The power pins of a battery plug could be live at up to 205 V if a contactor fails. A 12 mm test finger pressed against the plug must stay 3 mm from their metal. This part insulates the pin's end.

- Pin: 3.6 mm in diameter, its end chamfered to 3.3 mm, with an axial hole 2.0 mm in diameter and 4.5 mm deep.
- The pin stands in the middle of a tube, 9.0 mm in bore at its rim. The pin's metal ends 4.5 mm below the rim, and nothing may stand out of the tube.
- The pin mates with a sprung socket, whose throat is 3.52 mm in bore. The part enters first and must not catch or wear it.
- It must stay in place over the life of the plug, and be flame-retardant.
- Quantity: 16,000 a year.

A round 12 mm fingertip sinks 2.0 mm into a 9.0 mm tube. That leaves about 2.5 mm to the bare pin, which is too little. A nose 3.5 mm long on the pin stops the finger 1 mm below the rim, and the distance grows to about 3.6 mm.

The nose is 3.3 mm in diameter, flush with the pin's chamfered end and free in the 3.52 mm throat, so the socket's fingers close only on metal. Its front narrows to 1.9 mm with a rounded edge, which leads the pin in.

A stem 4 mm long goes into the pin's hole and leaves 0.5 mm at the bottom. It is a core 1.85 mm in diameter with three lengthwise ribs, each 0.3 mm wide, that reach out to 2.15 mm, 0.15 mm more than the hole. Its last millimetre tapers so that it starts straight. Only the ribs' crests are crushed, by 0.075 mm each, and the core clears the hole by as much. A solid stem of 2.15 mm would be squeezed by 0.15 / 2.15 = 7%, and glass-filled PBT breaks at 2 to 3%: the stem could crack or shear, and a lost nose bares the live pin. No glue is needed.

It is moulded in flame-retardant, glass-filled PBT, which is stiff enough for such ribs to grip the hole. The mould parts at the shoulder.

CAD program (CadQuery, mm):

```python
"""Pin tip. Its shoulder is z = 0, and its stem is pressed into the pin."""

import cadquery as cq

ROOT_R = 0.5
TIP_D, TIP_L, TIP_STEM_L, TIP_HOLE_D, TIP_PRESS = 3.3, 3.5, 4, 2, 0.15  # a power pin's insulating tip keeps a finger off the metal
TIP_CORE_D, TIP_RIBS, TIP_RIB_W = 1.85, 3, 0.3  # the core is free in the hole, which crushes only the ribs' crests

r, stem = TIP_D / 2, (TIP_HOLE_D + TIP_PRESS) / 2
tip = (
    cq.Workplane("XZ")
    .polyline([
        (0, -TIP_L),
        (r - 0.7, -TIP_L),
        (r - 0.05, -TIP_L / 2),
        (r, 0),
        (stem, 0),
        (stem, TIP_STEM_L - 1),
        (stem - 0.2, TIP_STEM_L),
        (0, TIP_STEM_L),
    ])
    .close()
    .revolve(360, (0, 0, 0), (0, 1, 0))
    .faces("<Z")
    .edges()
    .fillet(ROOT_R)
)

# Between its ribs the stem is cut back to the core
ribs = cq.Workplane("XY").polarArray(stem, 0, 360, TIP_RIBS).rect(stem, TIP_RIB_W).extrude(TIP_STEM_L)
gaps = cq.Workplane("XY").circle(stem + TIP_PRESS).circle(TIP_CORE_D / 2).extrude(TIP_STEM_L).cut(ribs)
tip = tip.cut(gaps)

result = tip
```
